We ship our vacuum pumps with the dry-nitrogen port closed. Please design the plug; the customer unscrews it with an ordinary open spanner to connect the gas line, and may put it back later.

The port is a G 1/8 thread in the side of an aluminium base, 8.5 mm deep, with a 3 mm drilling beyond it. Round it is a 14 mm spot face, our datum, sunk 0.7 mm into the base's round side. A flat aluminium sealing ring lies on it: 10 mm inside, 13.5 mm outside, 1 mm thick.

The pump may run with the plug in, so it must hold vacuum on the inside against room air. That pushes it inward with 0.1 MPa x 143 mm² = 14 N, which is small beside the tightening force. 600 a year.

The plug has to squeeze a soft ring evenly and come out again undamaged. It is turned from 13 mm hexagon bar in 304 stainless, so the spanner flats come with the stock and need no milling. Passivating finishes it.

The head is 7 mm high. On its 1 mm ring it stands wholly outside the base's round side, where an open spanner reaches all of it. At the flats the underside covers the ring from 10 to 13 mm diameter, a band 1.5 mm wide. The corners are chamfered at both ends.

Under the head, a relief 2 mm long and 8.2 mm across lets the thread run out, so the head pulls down on the ring and not on a half-cut thread. Six millimetres of G 1/8 thread follow. With the ring in place the tip reaches 7 mm into the hole, 1.5 mm short of the end of its thread, so the plug cannot bottom before it seals.

CAD program (build123d, mm):

```python
"""Purge plug. z = 0 is the underside of the head, 1 mm outside the spot face; z points out of the base."""

from build123d import *

G18 = (9.73, 0.907)
PLUG_FLATS = 13


def turned(*points):
    """Revolves a section of (r, z) points about z; a third number chamfers that corner."""
    with BuildSketch(Plane.XZ) as section:
        Polygon(*[p[:2] for p in points], align=None)
        for r, z, size in [p for p in points if len(p) == 3]:
            chamfer(section.vertices().sort_by_distance((r, z))[0], size)
    revolve(section.sketch, Axis.Z)


major = G18[0] / 2
with BuildPart() as plug:
    turned((0, -8), (major, -8, 0.7), (major, -2), (4.1, -2), (4.1, 0), (6.8, 0), (7.6, 0.5), (7.6, 6.3), (6.4, 7), (0, 7))
    with BuildSketch():
        RegularPolygon(PLUG_FLATS / 2, 6, major_radius=False)
    extrude(amount=8, both=True, mode=Mode.INTERSECT)

result = plug.part
```
